We need the socket-side half of a quick-change wrist for a child's arm prosthesis, 60 a year. Measure along the arm from the hand's end face. The hand brings a 15.94 mm plug that reaches 24 mm, with a flat 6.47 mm from the axis, bevelled at both edges, beyond 16.2 mm; it must enter in one position only. The hand's collar fills everything outside the plug up to 10.7 mm. A locking ring with a 24 mm bore turns 60° between 12.8 and 15.4 mm and pulls toward the hand with 220 N against a 1.2 mm snap ring for a 24 mm shaft. Two sprung 3 mm balls and a 2.5 mm stop pin act on the ring's rear face, 16 mm from the axis. Behind, a spacer with a 39 mm bore runs from 19 to 22 mm, then a socket wall to 25 mm with a 22.3 mm hole and three M3 screws on a 31 mm circle. Seen from the elbow and counted anticlockwise from the plug's flat, the stop pin stands at 30°, the balls at 120° and 300°, and the screws at 90°, 210° and 330°. The outside is 43 mm across. Expect sweat and rain.

Everything here centres on one axis, so it is a turned part in 6061-T6, which is light and resists corrosion fairly well. Barrel and bore come from one chucking, which keeps the ring and the plug concentric.

The barrel is 23.94 mm, a 0.06 mm running fit in the ring. Its snap-ring groove is 23 mm at the bottom and carries the 220 N at about 7 MPa. Behind it a 43 mm flange covers the spacer, and a 22 mm spigot centres the part in the socket wall.

The 16 mm bore becomes a D beyond 16.5 mm, with its flat at 6.5 mm, so a hand turned the wrong way stops there. Its corners have a 3 mm radius for the milling cutter.

Screw heads must not touch the ring, so they sink 3.9 mm into the flange. Two blind holes of 3.1 mm hold the balls and their springs, and a 2.5 mm hole the stop pin.

The part in CadQuery (millimetres):

```python
"""Receiver."""

import cadquery as cq

WRIST_D = 43
FIT = 0.06  # running clearance of turned pieces, taken off the shaft
COLLAR_L = 10.7
PLUG_D = 16
KEY_FLAT = 6.5
KEY_Z = 16.5
KEY_CORNER = 3
BARREL_D = 24
SNAP_D = 23
SNAP_Z = 11.6
SNAP_GROOVE = 1.3
FLANGE_Z, SPACER_Z, SOCKET_Z = 15.6, 19, 22
RECEIVER_BACK_D, RECEIVER_SPIGOT_D = 39, 22
WRIST_SCREW_R, WRIST_SCREW_ANGLE, WRIST_SCREW_SEAT = 15.5, 60, 19.5
STOP_PIN_D = 2.5
STOP_PIN_ANGLE = 120
DETENT_R = 16
DETENT_ANGLES = (30, 210)
DETENT_HOLE = 3.1
DETENT_FLOOR = 21.5
END_WALL = 3
M3_CLEAR = 3.4
M3_HEAD_ROOM = 6


def key_bore(z, length):
    """The receiver's bore where it has its flat."""
    return (
        cq.Workplane("XY", origin=(0, 0, z))
        .circle(PLUG_D / 2)
        .extrude(length)
        .cut(
            cq.Workplane("XY", origin=(0, KEY_FLAT + PLUG_D / 2, z))
            .rect(PLUG_D, PLUG_D)
            .extrude(length)
        )
        .edges("|Z and >Y")
        .fillet(KEY_CORNER)
    )


def flange_holes(d, depth, r, angle, count):
    """Holes on a pitch circle, rising from the underside of the flange."""
    return (
        cq.Workplane("XY", origin=(0, 0, FLANGE_Z))
        .polarArray(r, angle, 360, count)
        .circle(d / 2)
        .extrude(depth)
    )


def make_receiver():
    barrel, bore, back, spigot, end = (BARREL_D - FIT) / 2, PLUG_D / 2, (RECEIVER_BACK_D - FIT) / 2, RECEIVER_SPIGOT_D / 2, SOCKET_Z + END_WALL - 0.5
    return (
        cq.Workplane("XZ")
        .polyline([
            (bore + 0.8, COLLAR_L), (barrel - 0.4, COLLAR_L), (barrel, COLLAR_L + 0.4), (barrel, SNAP_Z), (SNAP_D / 2, SNAP_Z), (SNAP_D / 2, SNAP_Z + SNAP_GROOVE),
            (barrel, SNAP_Z + SNAP_GROOVE), (barrel, FLANGE_Z), (WRIST_D / 2 - 0.5, FLANGE_Z), (WRIST_D / 2, FLANGE_Z + 0.5), (WRIST_D / 2, SPACER_Z), (back, SPACER_Z),
            (back, SOCKET_Z - 0.3), (back - 0.3, SOCKET_Z), (spigot, SOCKET_Z), (spigot, end - 0.5), (spigot - 0.5, end), (KEY_FLAT - 1, end), (KEY_FLAT - 1, KEY_Z),
            (bore, KEY_Z), (bore, COLLAR_L + 0.8)])
        .close()
        .revolve(360, (0, 0, 0), (0, 1, 0))
        .cut(key_bore(KEY_Z, end - KEY_Z))
        .cut(flange_holes(M3_HEAD_ROOM, WRIST_SCREW_SEAT - FLANGE_Z, WRIST_SCREW_R, WRIST_SCREW_ANGLE, 3))
        .cut(flange_holes(M3_CLEAR, 10, WRIST_SCREW_R, WRIST_SCREW_ANGLE, 3))
        .cut(flange_holes(DETENT_HOLE, DETENT_FLOOR - FLANGE_Z, DETENT_R, DETENT_ANGLES[0], len(DETENT_ANGLES)))
        .cut(flange_holes(STOP_PIN_D, SOCKET_Z - FLANGE_Z, DETENT_R, STOP_PIN_ANGLE, 1))
    )


result = make_receiver()
```
